This frame houses the fine focus under a microscope specimen. Datum: optical axis and the frame's underside.

It bolts to a moving plate, 327 × 235 mm, with M4 threads at (±104, ±68). Three lifts, 10 × 44 × 11.5 mm when preloaded, stand at height 2.5: one at (70, 0), lengthwise in y, and two at (−35, ±50), lengthwise in x. Each has two M2 threads underneath, 5 mm apart across its middle.

They carry a platform with 5 N on it. Its neck, 105 × 79 mm, hangs through the frame and rises to height 17. Its flange covers x = −58 to 77 and y = ±56, between heights 14 and 16.5, and sinks 0.25 mm in use. Someone leaning on it must not overbend the lifts.

Leads pass outside the lifts to an M9 × 0.5 socket on the right, at y = 48, height 10. They carry up to 120 V, and the socket's shell has to earth the frame. A 2 mm cover closes the top. Wiped with ethanol; 200 a year.

The lifts need a common flat floor and the platform a stop at a known height, so the frame is milled from one piece of 6061-T6 and anodised. It is 224 × 152 × 18 mm, which leaves 1 mm between platform and cover.

The floor is 2.5 mm thick, enough to sink the lifts' M2 countersunk heads from below. The room inside is 194 × 128 mm, so 8 mm stays free beside the flange for the leads. The walls are 12 and 15 mm thick, and their corners take the M4 screws in 8 mm counterbores.

The platform's neck passes through a 107 × 81 mm opening with 1 mm free all round. A 2 mm curb round it rises to 13.5 mm. The flange sinks to 13.75 mm in use, so a platform that is leant on lands on the curb after another 0.25 mm.

At the socket the wall is thinned to 3 mm, so that its thread reaches through to a nut. Anodised all over, the frame would be insulated from the socket's shell and not surely earthed. So a circle of 13 mm round the hole is masked on the inside before anodising, and the nut bears on bare metal. A shallow upright groove marks the same side.

CAD program (build123d, mm):

```python
"""Scanner frame."""

from build123d import *

PITCH = {2: 0.4, 2.5: 0.45, 3: 0.5, 4: 0.7, 5: 0.8, 6: 1, 9: 0.5}
SOCKET_D = 9
CLEAR = {2: 2.4, 2.5: 2.9, 3: 3.4, 4: 4.5, 5: 5.5, 6: 6.6}
CUT, FLIP = Mode.SUBTRACT, Rot(180, 0, 0)
RIGHT = Rot(0, 90, 0)
SCANNER, SCANNER_R, SCANNER_COVER_T, WINDOW = (224, 152, 20), 6, 2, (94, 68)
SCANNER_ROOM, SCANNER_FLOOR, PANEL = (194, 128), 2.5, 3
PLATFORM_WELL, PLATFORM, OPENING, CURB = ([v + 2 * more for v in WINDOW] for more in (2.5, 5.5, 6.5, 8.5))
SCANNER_SCREWS = [Pos(sx * 104, sy * 68, 12) for sx in (-1, 1) for sy in (-1, 1)]
SCANNER_COVER_SCREWS = [Pos(sx * x, sy * y, SCANNER[2]) for x, y in ((60, 70), (104, 32)) for sx in (-1, 1) for sy in (-1, 1)]
SCANNER_SOCKET, SCANNER_SEAM_Y = Pos(SCANNER[0] / 2, 48, 10) * RIGHT, 28
AMPLIFIER = (10, 44, 12)
AMPLIFIERS = [Pos(x, y, SCANNER_FLOOR + AMPLIFIER[2] / 2) * Rot(0, 0, turn) for x, y, turn in ((70, 0, 0), (-35, 50, 90), (-35, -50, -90))]
FLANGE_Z = SCANNER_FLOOR + AMPLIFIER[2]
CURB_TOP = FLANGE_Z - 1  # stops a platform that is leant on, 0.25 past the end of its stroke
PAD_SCREWS = [turn * Pos(x, 0, AMPLIFIER[2] / 2 + SCANNER_FLOOR) for turn in (FLIP, Rot()) for x in (-2.5, 2.5)]


def block(xs, ys, zs, r=0, at=Pos(), mode=Mode.ADD):
    """A box with rounded upright edges; a side is a range, or a width about 0."""
    (x0, x1), (y0, y1) = (sorted(v) if isinstance(v, tuple) else (-v / 2, v / 2) for v in (xs, ys))
    with BuildSketch(Plane(at * Pos((x0 + x1) / 2, (y0 + y1) / 2, zs[0]))) as plan:
        RectangleRounded(x1 - x0, y1 - y0, r) if r else Rectangle(x1 - x0, y1 - y0)
    extrude(plan.sketch, zs[1] - zs[0], mode=mode)


def pocket(xs, ys, zs, r=0, at=Pos()):
    block(xs, ys, zs, r, at, CUT)


def rounds(places, d, z0, z1, mode=Mode.ADD):
    with Locations(*[place * Pos(0, 0, (z0 + z1) / 2) for place in places]):
        Cylinder(d / 2, abs(z1 - z0), mode=mode)


def holes(places, d, z0, z1):
    rounds(places, d, z0, z1, CUT)


def tapped(screws, d, grip, depth):
    """Threads that begin grip below the screws' heads, drilled three pitches deeper."""
    holes(screws, d, -grip, -grip - depth)
    holes(screws, d - PITCH[d], -grip, -grip - depth - 3 * PITCH[d])


def counterbored(screws, d, grip, head, depth):
    holes(screws, CLEAR[d], 0, -grip)
    holes(screws, head, 0, depth)


def countersunk(screws, d, grip):
    holes(screws, CLEAR[d], 0, -grip)
    with Locations(*screws):
        Cone(0, 1.14 * d, 1.14 * d, align=(Align.CENTER, Align.CENTER, Align.MAX), mode=CUT)


height = SCANNER[2] - SCANNER_COVER_T
with BuildPart() as part:
    block(*SCANNER[:2], (0, height), SCANNER_R)
    pocket(*SCANNER_ROOM, (SCANNER_FLOOR, height), 7)
    pocket((80, SCANNER[0] / 2 - PANEL), 22, (SCANNER_FLOOR, height), 4.5, Pos(0, SCANNER_SOCKET.position.Y))  # room for the socket's nut and cups
    block(*CURB, (SCANNER_FLOOR, CURB_TOP), 10)
    pocket(*OPENING, (0, height), 8)
    holes([Pos(SCANNER[0] / 2 + 3.5, SCANNER_SEAM_Y)], 9, 0, height)
    counterbored(SCANNER_SCREWS, 4, 12, 8, 8)
    countersunk([a * screw for a in AMPLIFIERS for screw in PAD_SCREWS[:2]], 2, SCANNER_FLOOR)
    tapped(SCANNER_COVER_SCREWS, 2, SCANNER_COVER_T, 5)
    holes([SCANNER_SOCKET], SOCKET_D, 0, -PANEL)  # inside, a circle of 13 round it is masked from anodising, so that the nut earths the frame

result = part.part
```
